All the cables of a welding robot rise through the middle of its turning column. We need the fixed tube that guards them and keeps grease out.

Heights are from the base's mounting face. The base's deck has a face at 91.5, looking down, in a round recess of 72. A 45 mm bore runs up from it, with an O-ring round its mouth in a recess of 49.2, and four M5 threads on a 59 circle. Above, the reducer's input shaft spins round the tube at up to 950 rpm, with a 48 mm bore. A lip seal for a 45 mm shaft, fixed in the turret, sits from 227.5 to 235.5 and turns at 175°/s. A plastic liner, 38 outside, is pressed in from above, and its bell mouth rests on the tube's end at 239. Fitted from below; 300 a year.

The seal wants a hard, smooth running surface, and the tube stands free above the deck, so it is turned from C45 and left bright. Rubbing speed is low: 3.05 rad/s × 22.5 mm is about 0.07 m/s. Even so, plain turned C45 would miss what the seal wants: it has about 200 HB, which is under 20 HRC, where 45 HRC is usual under a lip, and turning leaves a fine spiral that can pump grease past it. So the band from 226 to 236 is turned 0.3 over size, induction-hardened to at least 45 HRC, about 1 mm deep, and then plunge-ground to 44.98 and Ra 0.2 to 0.8.

The outside is 45 all the way, less 0.02 to enter the deck's bore. That leaves 1.5 mm to the spinning shaft. The 38 bore takes the liner and leaves a 3.5 mm wall.

At the foot, a flange of 69 × 5 fits the recess, covers the O-ring and takes the four screws. The top end carries a long taper, 1.2 mm deep over 3 mm, since the tube is pushed up through the seal and a sharp corner would cut the lip. The taper ends at 236, just above the seal, which therefore runs on the full diameter.

The model, in CadQuery:

```python
"""Cable sleeve."""

import cadquery as cq

SLIP = 0.02  # play of a pilot in its H7 bore, taken off the pilot
CLEARANCE = {3: 3.4, 4: 4.5, 5: 5.5, 6: 6.6, 8: 9, 10: 11, 12: 13.5, 14: 15.5, 16: 18}

RV50C_OUT_Z = 48
J1_SEAT_Z = 162
J1_OUT_GRIP = 22.5
CARRIER_Z = J1_SEAT_Z - RV50C_OUT_Z
SLEEVE_D, SLEEVE_BORE, SLEEVE_FLANGE_D, SLEEVE_FLANGE_T, SLEEVE_Z, SLEEVE_TOP = 45, 38, 69, 5, CARRIER_Z - J1_OUT_GRIP, 239
SLEEVE_BOLT_D, SLEEVE_BOLT_PCD, SLEEVE_BOLT_COUNT = 5, 59, 4


def sleeve_profiles():
    """Outside and inside, from the top down."""
    r, wide, low = (SLEEVE_D - SLIP) / 2, SLEEVE_FLANGE_D / 2, SLEEVE_Z - SLEEVE_FLANGE_T
    return ([(r - 1.2, SLEEVE_TOP), (r, SLEEVE_TOP - 3), (r, SLEEVE_Z), (wide, SLEEVE_Z), (wide, low)],
            [(SLEEVE_BORE / 2 + 1, SLEEVE_TOP), (SLEEVE_BORE / 2, SLEEVE_TOP - 1), (SLEEVE_BORE / 2, low + 1), (SLEEVE_BORE / 2 + 1, low)])


outside, inside = sleeve_profiles()

# For the lip seal, the outside is induction-hardened from 226 to 236, and plunge-ground there to the same diameter
sleeve = (
    cq.Workplane("XZ")
    .polyline(outside + inside[::-1])
    .close()
    .revolve(360, (0, 0, 0), (0, 1, 0))
    .faces("<Z")
    .workplane(origin=(0, 0, 0))
    .polarArray(SLEEVE_BOLT_PCD / 2, 45, 360, SLEEVE_BOLT_COUNT)
    .hole(CLEARANCE[SLEEVE_BOLT_D], SLEEVE_FLANGE_T + 0.5)
)

result = sleeve
```
